- Posts that end the swing of a wall robot: two on the fixed base, one on the moving turret. 1,200 a year.
- Each casting offers a recess Ø36, 10 mm deep, with an M16 thread 26 mm deep in its floor.
- The two castings' faces are 43 mm apart and the posts point at each other's casting. They must pass without touching it.
- The turret's post wears a urethane tube of 35 mm bore and 96 mm outside, pressed on.
- Worst case: the stretched arm arrives at 180°/s with about 500 J. With some 18 mm of give in the urethane, the side force peaks near 55 kN, centred 21 mm above the casting's face.
- Paint mist and solvent.

Side force is the whole task, so the post is a short, thick cylinder held in its recess as well as by a bolt. It is 50 mm long: 10 mm sunk and 40 mm standing, which leaves 3 mm to the opposite casting.

At the face, Ø36 with a 17.5 mm bolt hole has a section modulus of about 4,300 mm³. 55 kN × 21 mm gives some 270 MPa. The bolt, of class 12.9 and tightened to about 130 kN, presses another 170 MPa into the 780 mm² of section, so the side away from the blow sees some 440 MPa. Normalised C45 yields at about 300 MPa, so in that steel the post would bend in the worst case. It is therefore made of 42CrMo4, quenched and tempered to a yield of at least 650 MPa, about 1.5 times that stress, and a crash test must confirm it.

An M16 bolt goes down the middle. Its head sits in a Ø25 counterbore, 17 mm deep, below the end of the post. The 33 mm under the head lets a 55 mm bolt reach 22 mm into the casting.

Turning makes the piece from bar that is already quenched and tempered, so no later hardening distorts it. One shape serves all three places, and blackening leaves the Ø35.96 fit as turned.

The model, in build123d:

```python
"""Stop post. Its foot, on the floor of the recess, is at z = 0; the casting's face is at z = 10."""

import math
from typing import NamedTuple
from build123d import *

STOCK = 3  # cast on to each machined face
LEAD_IN = 0.5
SLIP = 0.04  # comes off a spigot's diameter
PITCH = {3: 0.5, 4: 0.7, 5: 0.8, 6: 1, 8: 1.25, 10: 1.5, 12: 1.75, 16: 2, 20: 1.5}
CLEAR = {3: 3.4, 4: 4.5, 5: 5.5, 6: 6.6, 8: 9, 10: 11, 12: 13.5, 16: 17.5}
UP = (Align.CENTER, Align.CENTER, Align.MIN)
CUT = Mode.SUBTRACT


def polar(r, angle):
    return r * math.cos(math.radians(angle)), r * math.sin(math.radians(angle))


def level(z, way=1, x=0, y=0):
    """A plane across Z that looks up or down; its own y stays the piece's y."""
    return Plane((x, y, z), (way, 0, 0), (0, 0, way))


def outline(circles, plane=Plane.XY, inset=0):
    """The face inside a belt of tangents and arcs laid round the circles."""
    circles = [(x, y, r - inset) for x, y, r in circles]
    if len(circles) == 1:
        x, y, r = circles[0]
        return plane * Face(Wire.make_circle(r, Plane((x, y, 0))))
    pairs = list(zip(circles, circles[1:] + circles[:1]))
    ways = [math.degrees(math.atan2(b[1] - a[1], b[0] - a[0]) - math.acos((a[2] - b[2]) / math.dist(a[:2], b[:2]))) for a, b in pairs]
    rim = lambda c, angle: Vector(*c[:2]) + Vector(*polar(c[2], angle))
    edges = []
    for k, (a, b) in enumerate(pairs):
        if a[2]:
            wrap = (ways[k] - ways[k - 1]) % math.copysign(360, a[2])
            edges.append(Edge.make_three_point_arc(*(rim(a, ways[k - 1] + wrap * t) for t in (0, 0.5, 1))))
        edges.append(Edge.make_line(rim(a, ways[k]), rim(b, ways[k])))
    return plane * Face(Wire(edges))


def pad(circles, plane, height, inset=0, mode=Mode.ADD):
    extrude(outline(circles, plane, inset), height, dir=plane.z_dir, mode=mode)


def turned(profile, plane=Plane.XY, mode=Mode.ADD):
    """A revolve of (diameter, z) points about the plane's normal."""
    section = Face(Wire.make_polygon([(d / 2, 0, z) for d, z in profile]))
    revolve(plane * section, Axis(plane.origin, plane.z_dir), mode=mode)


def barrel(d, z0, z1, plane=Plane.XY, mode=Mode.ADD):
    turned([(0, z0), (d, z0), (d, z1), (0, z1)], plane, mode)


class Land(NamedTuple):
    """A milled face inside an outline, as a band of this width."""
    face: Plane
    circles: list
    width: float = 30
    height: float = STOCK + 2


class Seat(NamedTuple):
    """A bored recess, with a lead-in if it is a fit."""
    face: Plane
    d: float
    depth: float
    fit: bool = False


class Countersink(NamedTuple):
    """A lead-in of 30 degrees at the mouth of a bore that an O-ring enters."""
    face: Plane
    d: float
    depth: float

    @property
    def mouth(self):
        return self.d + 2 * self.depth * math.tan(math.radians(30))


class Undercut(NamedTuple):
    """A ring milled round a neck, or in the wall of a bore, below the face."""
    face: Plane
    d: float
    outside: float
    width: float
    in_bore: bool = False


class Groove(NamedTuple):
    """The track of an end mill along a closed path."""
    face: Plane
    path: Wire
    width: float
    depth: float


def band(path, width):
    return Face(path.offset_2d(width / 2), [path.offset_2d(-width / 2)])


class Slot(NamedTuple):
    """The track of an end mill between two spots."""
    face: Plane
    spots: list
    d: float
    depth: float


def pilot(holes):
    """Diameter and depth of the drill under a thread."""
    return round(holes.d - PITCH[holes.d] + 0.01, 1), holes.depth + 3 * PITCH[holes.d]


def machine(cuts):
    """Takes lands, seats, grooves, slots and holes out of the piece being built."""
    for cut in cuts:
        if isinstance(cut, Land):
            pad(cut.circles, cut.face, cut.height, -3, CUT)
        elif isinstance(cut, Seat):
            mouth = [(cut.d, -LEAD_IN), (cut.d + 2 * LEAD_IN, 0), (0, 0)] if cut.fit else [(cut.d, 0), (0, 0)]
            turned([(0, -cut.depth), (cut.d, -cut.depth), *mouth], cut.face, CUT)
        elif isinstance(cut, Countersink):
            turned([(0, -cut.depth), (cut.d, -cut.depth), (cut.mouth, 0), (0, 0)], cut.face, CUT)
        elif isinstance(cut, Undercut):
            turned([(cut.d, 0), (cut.outside, 0), (cut.outside, -cut.width), (cut.d, -cut.width)], cut.face, CUT)
        elif isinstance(cut, Groove):
            extrude(cut.face * band(cut.path, cut.width), cut.depth, dir=-cut.face.z_dir, mode=CUT)
        elif isinstance(cut, Slot):
            pad([(x, y, cut.d / 2) for x, y in cut.spots], cut.face, -cut.depth, mode=CUT)
        else:
            floor = [(0, -cut.depth)]
            if cut.kind == "tap":
                d, depth = pilot(cut)
                floor = [(0, -depth - 0.18 * d), (d, -depth), (d, -cut.depth)]
            with BuildPart(mode=Mode.PRIVATE) as tool:
                turned([*floor, (cut.d, -cut.depth), (cut.d, 0), (0, 0)])
            add([place * tool.part for place in cut.places()], mode=CUT)


POST_D = 36
POST_HIGH = 50
POST_GRIP = 33


def stepped(z, *steps, inside=False, edge=LEAD_IN):
    """(diameter, z) points of a stepped shaft or bore from z upward; each step is (diameter, to z). Every outer corner has a lead-in."""
    way, points = -1 if inside else 1, []
    sizes = [-way * math.inf, *(d for d, _ in steps), -way * math.inf]
    for before, (d, top), after in zip(sizes, steps, sizes[2:]):
        eased = d - way * 2 * edge
        points += [(eased, z), (d, z + edge)] if way * (d - before) > 2 * edge else [(d, z)]
        points += [(d, top - edge), (eased, top)] if way * (d - after) > 2 * edge else [(d, top)]
        z = top
    return points


def bored(z, *steps):
    return stepped(z, *steps, inside=True)


class Teeth(NamedTuple):
    module: float
    count: int
    low: float
    high: float
    backlash: float = 0.06

    @property
    def tip(self):
        return self.module * (self.count + 2)


class Turning(NamedTuple):
    """A turned piece, with the holes, teeth and keyway (width, depth from the axis, from, to) that follow, and grooves for circlips and O-rings (diameter, from, to), outside and in the bore."""
    outer: list
    bore: list = []
    holes: list = []
    teeth: Teeth = None
    keyway: tuple = None
    grooves: list = []
    bore_grooves: list = []


def half_tooth(module, count, radius, backlash):
    """Half the angle of a 20 degree involute tooth at this radius."""
    involute = lambda a: math.tan(a) - a
    pitch_r = module * count / 2
    base_r = pitch_r * math.cos(math.radians(20))
    return math.degrees((math.pi * module / 2 - backlash) / (2 * pitch_r) + involute(math.radians(20)) - involute(math.acos(min(1, base_r / radius))))


def gear_outline(teeth):
    m, count = teeth.module, teeth.count
    root, tip = m * (count / 2 - 1.25), teeth.tip / 2 + 0.05
    foot = max(root + 0.1, m * count / 2 * math.cos(math.radians(20)))
    edges = []
    for k in range(count):
        at = lambda r, way, n=k: polar(r, 360 * n / count + way * half_tooth(m, count, r, teeth.backlash))
        for way in (-1, 1):
            edges += [Edge.make_line(at(root, way), at(foot, way)), Edge.make_three_point_arc(at(foot, way), at((foot + tip) / 2, way), at(tip, way))]
        edges += [Edge.make_line(at(tip, -1), at(tip, 1)), Edge.make_line(at(root, 1), at(root, -1, k + 1))]
    return Wire(edges)


# 42CrMo4, quenched and tempered to a yield of at least 650 MPa: bending and the bolt's clamp load make some 440 MPa
STOP_POST = Turning(stepped(0, (POST_D - SLIP, POST_HIGH)), bored(0, (CLEAR[16], POST_GRIP), (25, POST_HIGH)))
piece = STOP_POST

with BuildPart() as part:
    turned([(0, piece.outer[0][1]), *piece.outer, (0, piece.outer[-1][1])])
    if piece.bore:
        turned([(0, piece.bore[0][1]), *piece.bore, (0, piece.bore[-1][1])], mode=CUT)
    if piece.teeth:
        gaps = Face(Wire.make_circle(piece.teeth.tip / 2 + 1), [gear_outline(piece.teeth)])
        extrude(level(piece.teeth.low) * gaps, piece.teeth.high - piece.teeth.low, dir=(0, 0, 1), mode=CUT)
    if piece.keyway:
        width, depth, low, high = piece.keyway
        with Locations((depth / 2, 0, low)):
            Box(depth, width, high - low, align=UP, mode=CUT)
    for d, low, high in piece.grooves:
        turned([(d, low), (d + 4, low), (d + 4, high), (d, high)], mode=CUT)
    for groove in piece.bore_grooves:
        barrel(*groove, mode=CUT)
    machine(piece.holes)

result = part.part
```
